This case joins a rotary table's iron housing to its motor hood, carries the tilt motor and encloses the belt and two air valves. Datum: the tilt axis at the housing's inner end face, x outward, y up. Housing threads, M5: x = 15 and 93, y = 60, −25 and −112 mm. Hood threads, M5: x = 120, 190 and 260 at y = 60 and −112, and (260, −25). The hood ends at x = 278 and spans y = −131 to 79. The worm shaft is at (52, −81), in a 56 mm flange. The 80 mm square motor is at (154.2, −64.3), with sockets 52 mm above its axis; it is drawn out forwards, and its plate slides ±2 mm on M6 bolts at (94.2, −64.3 ± 10) and (218.2, −64.3). Pulleys end 47 mm in front of the case's rear face. The motor weighs 3.9 kg and pulls the belt with 246 N. Cables and valve exhaust need ways out. A home switch and an earth screw stand in the housing's side at (35.5, 0) and (35.5, −18), and must stay within reach. Each valve is held by two M3 screws 35 mm apart. The motor runs on 230 V, so the case needs an earth lead at its back and an earth strap from its floor to the lid. Coolant outside; 200 a year.

Motor and worm must keep their distance under belt pull, so the case is a stiff tray. At 200 a year it is milled from 6061-T6 plate, which needs no pattern, and anodised. Anodise insulates, and over the two M5 earth points, at (235, −29) on the floor's front and (236, −72) on its back, it would leave the case without a safe earth. So a face 12 mm across round each is masked before anodising, and the ring terminals clamp on bare metal. Both faces lie inside the closed case and hood, out of the coolant.

At 281 × 210 mm it reaches across housing and hood. The 51 mm depth leaves 4 mm in front of the pulleys. The 12 mm floor gives the motor plate's M6 bolts threads two diameters long, and the 12 mm rim takes twelve M5 lid threads.

The motor's opening is 87 × 97.5 mm: about 3 mm each side for tensioning, and extra height for the sockets. A 66 mm hole clears the worm's flange. Other windows pass cables and a tube, and a threaded port in the lower wall lets out the exhaust. Thirteen counterbored M5 holes fix the case to housing and hood. Inside corners have 10 mm radii for a stout cutter.

The model, in CadQuery:

```python
"""Belt case."""

import math
import cadquery as cq

CLEAR = {3: 3.4, 4: 4.5, 5: 5.5, 6: 6.6, 8: 9, 10: 11, 12: 13, 20: 20.3, 32: 32.3}  # screws and glands
SINK = {4: (8, 4.5), 5: (9.5, 5.5), 6: (11, 6.5), 8: (13.5, 8.5), 10: (18, 11)}  # counterbores: across, deep
PIPE_D = 9.728
HOUSING_T = 102
HOUSING_MID = HOUSING_T / 2
BOX_SCREWS = [(h, d) for h in (60, -25, -112) for d in (15, HOUSING_T - 9)]  # on the pulley side
WHEEL_AT = 52
CENTRES = 81
BIG_TEETH = 44
BELT_CENTRES = 103.52
PLATE_BOLTS = [(60, 10), (60, -10), (-64, 0)]
MOTOR_DROP = 2  # from the table's other belt drive; this belt lies one tooth of the large pulley steeper than that one
BELT_DIP = math.degrees(math.asin(MOTOR_DROP / BELT_CENTRES))
TILT_BELT_ANGLE = BELT_DIP + 360 / BIG_TEETH
TILT_MOTOR = (WHEEL_AT + BELT_CENTRES * math.cos(math.radians(TILT_BELT_ANGLE)), -CENTRES + BELT_CENTRES * math.sin(math.radians(TILT_BELT_ANGLE)))
ROOM_R = 10
BOX_X0 = -3
BOX_X1 = 278
BOX_Z0 = -131
BOX_Z1 = 79
BOX_R = 3
BOX_W, BOX_H, BOX_MID = BOX_X1 - BOX_X0, BOX_Z1 - BOX_Z0, ((BOX_X0 + BOX_X1) / 2, (BOX_Z0 + BOX_Z1) / 2)
CASE_T = 51
CASE_RIM, CASE_FLOOR, VENT_X = 12, 12, 155
MOTOR_OPENING, CABLE_OPENING, SWITCH_OPENING, WORM_OPENING = (111, 198, -105.5, -8), (222, 253, -18, 52), (24, 66, -34, 11), 66
HOOD_SCREWS = [(x, z) for x in (120, 190, 260) for z in (60, -112)] + [(260, -25)]
LID_INSET = 6
TUBE_HOLE_AT, TUBE_HOLE_D = (118, 47), 11  # in the case's floor, for the tube to the drive's brake
VALVES, EARTH_AT, BOND_AT = [(82, 23), (182, 23)], (235, -29), (236, -72)  # on the case's floor; its bond lies on the back; mask a face 12 across round each earth point before anodising
VALVE_HOLES = [(-17.5, 9), (17.5, 9)]


def rounded_block(x0, x1, y0, y1, radius, height, z=0):
    """A block with rounded upright edges."""
    return (
        cq.Workplane("XY", origin=((x0 + x1) / 2, (y0 + y1) / 2, z))
        .rect(x1 - x0, y1 - y0)
        .extrude(height)
        .edges("|Z")
        .fillet(radius)
    )


def centred(w, h, inset=0):
    return inset - w / 2, w / 2 - inset, inset - h / 2, h / 2 - inset


def round_the_rim(w, h, inset, across, down):
    x0, x1, y0, y1 = centred(w, h, inset)
    return [(x0 + (x1 - x0) * i / across, y0 + (y1 - y0) * j / down) for i in range(across + 1) for j in range(down + 1) if i in (0, across) or j in (0, down)]


def swapped(points):
    return [(b, a) for a, b in points]


CASE_BOX = (BOX_X0, BOX_X1, BOX_Z0, BOX_Z1)
CASE_MOUTH = cq.Workplane("XY", origin=(*BOX_MID, CASE_T))
ON_FLOOR = cq.Workplane("XY", origin=(0, 0, CASE_FLOOR))
CASE_ROOM = (BOX_X0 + CASE_RIM, BOX_X1 - CASE_RIM, BOX_Z0 + CASE_RIM, BOX_Z1 - CASE_RIM)
LID_SCREWS, CASE_SCREWS = round_the_rim(BOX_W, BOX_H, LID_INSET, 3, 3), swapped(BOX_SCREWS) + HOOD_SCREWS
TILT_BOLTS = [(TILT_MOTOR[0] - x, TILT_MOTOR[1] - y) for x, y in PLATE_BOLTS]
VALVE_TAPS = [(x + dx, y + dy) for x, y in VALVES for dx, dy in VALVE_HOLES]
CASE_VENT = cq.Workplane("XZ", origin=(VENT_X, BOX_Z0, 2 * CASE_FLOOR))  # lets the valves' exhaust out

case = rounded_block(*CASE_BOX, BOX_R, CASE_T)
case = case.cut(rounded_block(*CASE_ROOM, ROOM_R, CASE_T, z=CASE_FLOOR))
for opening in (MOTOR_OPENING, CABLE_OPENING, SWITCH_OPENING):
    case = case.cut(rounded_block(*opening, ROOM_R, CASE_FLOOR))

case = (
    case.copyWorkplane(ON_FLOOR)
    .pushPoints([(HOUSING_MID, -CENTRES)])
    .hole(WORM_OPENING)
    .copyWorkplane(ON_FLOOR)
    .pushPoints([TUBE_HOLE_AT])
    .hole(TUBE_HOLE_D)
    .copyWorkplane(CASE_VENT)
    .pushPoints([(0, 0)])
    .hole(PIPE_D, CASE_RIM)
    .copyWorkplane(ON_FLOOR)
    .pushPoints(CASE_SCREWS)
    .cboreHole(CLEAR[5], *SINK[5])
)

# Tapped holes
case = (
    case.copyWorkplane(CASE_MOUTH)
    .pushPoints(LID_SCREWS)
    .hole(5, 13)
    .copyWorkplane(ON_FLOOR)
    .pushPoints(VALVE_TAPS)
    .hole(3, 9.5)
    .copyWorkplane(ON_FLOOR)
    .pushPoints(TILT_BOLTS)
    .hole(6)
    .copyWorkplane(ON_FLOOR)
    .pushPoints([EARTH_AT, BOND_AT])
    .hole(5)
)

result = case
```
